This gear turns the tilting water outlet of a pool robot. Measure along its own axis from the outlet's rear face, away from the outlet, in mm.
- Mate: a mitre gear of glass-filled PBT on an upright shaft below the pivot, module 1.5, 22 teeth to the full circle, face 5. The two axes meet 18.6 behind the outlet's face.
- Outlet: has a raised key, 17 x 8 with 1.5 corners, 1.8 high, its long sides level at mid-swing. The outlet ends 6.5 below the pivot's axis. Under that edge there is room past the face as far as -2.0, where a sleeve swings inside the outlet.
- Pivot: a fixed spacer 5 across, ending at 3.2. A 7 mm washer and a 3 mm thread-forming screw clamp it there, while gear and outlet turn freely on it.
- Swing 23° each way; 0.45 N m, 0.9 at peaks.
- Chlorinated water, no grease.
- 200,000 needed yearly.

The swing is only 46°, so a full wheel would be wasted. Five teeth, 82° of the circle, are enough. I mould it in acetal, which runs without grease against the filled PBT mate. At the peak the teeth carry 0.9 N m / 14.7 mm = 61 N.

A recess in the back takes the outlet's key, so the torque passes through the key's long sides and not through the screw.

The bore is 5.25 mm on the 5 mm spacer. The web under the washer ends at 3.0 mm, 0.2 mm short of the spacer's end. The screw therefore clamps the spacer alone, and the gear stays free but can't come off. Above the web the hub, 20 mm across, has a 13 mm pocket that gives room for washer and screw. A flat wedge 2 mm thick ties the hub to the toothed rim.

CAD program (CadQuery, mm):

```python
"""Hood gear."""

from math import acos, atan, cos, pi, radians, sin, sqrt, tan
import cadquery as cq

DRAFT = 1
PUMP_Y = -24
SERVO_Y = 30
TRUNNION_Y = 31.1
HOOD_B = 35.1
SPACER_D = 5
REAR_SPACER = 7.5
BEVEL_M, BEVEL_TEETH, BEVEL_FACE = 1.5, 22, 5
BEVEL_LAND = 1  # the least rim under the roots at the heel
BEVEL_R = BEVEL_M * BEVEL_TEETH / 2
BEVEL_TOE = BEVEL_R - BEVEL_FACE / sqrt(2)


def lean(height, draft=DRAFT):
    return abs(height) * tan(radians(draft))


def turned(corners):
    """A revolve of (radius, height) corners about z."""
    return cq.Workplane("XZ").polyline(corners).close().revolve(360, (0, 0, 0), (0, 1, 0))


def tooth_flank(module, teeth, backlash, root):
    """(radius, half angle) from the root to the tip of a 20 degree involute tooth."""
    pitch, pressure = module * teeth / 2, radians(20)
    base, tip = pitch * cos(pressure), pitch + module
    involute = lambda r: tan(acos(min(base / r, 1))) - acos(min(base / r, 1))
    half = (module * pi / 2 - backlash) / (2 * pitch) + involute(pitch)
    start = max(base, pitch - root)
    return [(r, half - involute(r)) for r in (start + (tip - start) * k / 4 for k in range(5))]


GEAR_Y = HOOD_B + 0.3
GEAR_KEY_W, GEAR_KEY_H, GEAR_KEY_R, GEAR_KEY_L = 17, 8, 1.5, 1.8


def bevel_tooth():
    """A straight tooth of the mitre pair, about z with the apex at the origin and the heel's pitch circle BEVEL_R below it."""
    cone, virtual = BEVEL_R * sqrt(2), BEVEL_TEETH * sqrt(2)
    flank = [(r * sin(a), r * cos(a) - cone) for r, a in tooth_flank(BEVEL_M, virtual, 0.15, 1.25 * BEVEL_M)]
    half = [(flank[0][0], -2.4), *flank]
    form = half + [(-u, v) for u, v in reversed(half)]
    heel, toe = 1.2, 1 - (BEVEL_FACE + 2) / cone
    return (
        cq.Workplane(cq.Plane(origin=(0, 0, 0), xDir=(0, 1, 0), normal=(1, 0, -1)))
        .workplane(offset=heel * cone)
        .polyline([(u * heel, v * heel) for u, v in form])
        .close()
        .workplane(offset=(toe - heel) * cone)
        .polyline([(u * toe, v * toe) for u, v in form])
        .close()
        .loft(ruled=True, combine=False)
    )


def bevel_sector(teeth, back):
    """A toothed sector centred on +x, on a rim that reaches back to z = back."""
    step, toe, heel = 360 / BEVEL_TEETH, BEVEL_TOE, BEVEL_R + 0.6
    root = tan(radians(45) + atan(1.25 * BEVEL_M / (BEVEL_R * sqrt(2))))
    half, foot = radians(step * teeth / 2), min(heel + 0.5, -(back + BEVEL_LAND) / root)  # the root cone ends at foot, beyond the mate's tips
    sector = turned([(toe - 1, back), (heel + 1, back), (heel + 1, -foot * root), (foot, -foot * root), (toe - 1, -(toe - 1) * root)])
    tooth = bevel_tooth()
    for k in range(teeth):
        sector = sector.union(tooth.rotate((0, 0, 0), (0, 0, 1), step * (k - (teeth - 1) / 2)))
    envelope = turned([(toe - 0.1, back), (heel + 0.1, back), (heel - 0.05, -8), (toe + 0.1, -8)])
    wedge = (
        cq.Workplane("XY", origin=(0, 0, back))
        .polyline([(0, 0), (30 * cos(half), -30 * sin(half)), (30, 0), (30 * cos(half), 30 * sin(half))])
        .close()
        .extrude(-8 - back, taper=DRAFT)
    )
    return sector.intersect(envelope).intersect(wedge)


APEX_Y = SERVO_Y - PUMP_Y
HOOD_GEAR_BACK, HOOD_GEAR_RIM, HUB_RIBS = GEAR_Y - APEX_Y, 1.5, (57, 117)


def make_hood_gear():
    """Its origin is the apex of the pair; z runs along the pivots toward the rear, and x points down."""
    back, web = HOOD_GEAR_BACK, TRUNNION_Y + REAR_SPACER - 0.2 - APEX_Y
    top = back + 4.5
    base = cq.Workplane("XY", origin=(0, 0, back))

    tip = 10 - lean(top - back)
    hub = turned([(0, back), (10, back), (tip, top - 0.5), (tip - 0.5, top), (0, top)])
    arm = (
        base.polyline([(0, 0), (10.6, -9.1), (13.7, -3.5), (13.7, 3.5), (10.6, 9.1)])
        .close()
        .extrude(2, taper=DRAFT)
    )
    gear = bevel_sector(5, back - HOOD_GEAR_RIM).union(hub).union(arm)

    rib = base.center((9 + 11.3) / 2, 0).rect(11.3 - 9, 1.6).extrude(4, taper=DRAFT)
    for turn in HUB_RIBS:
        gear = gear.union(rib.rotate((0, 0, 0), (0, 0, 1), turn))

    bore_r = (SPACER_D + 0.25) / 2
    bore = turned([
        (0, top),
        (6.5, top),
        (6.5 - lean(top - web), web),
        (bore_r, web),
        (bore_r - lean(web - back), back),
        (0, back),
    ])
    key = cq.Sketch().rect(GEAR_KEY_H + 0.06, GEAR_KEY_W + 0.06).vertices().fillet(GEAR_KEY_R + 0.03)
    pocket = base.placeSketch(key).extrude(GEAR_KEY_L + 0.05, taper=DRAFT)
    return gear.cut(bore).cut(pocket)


result = make_hood_gear()
```
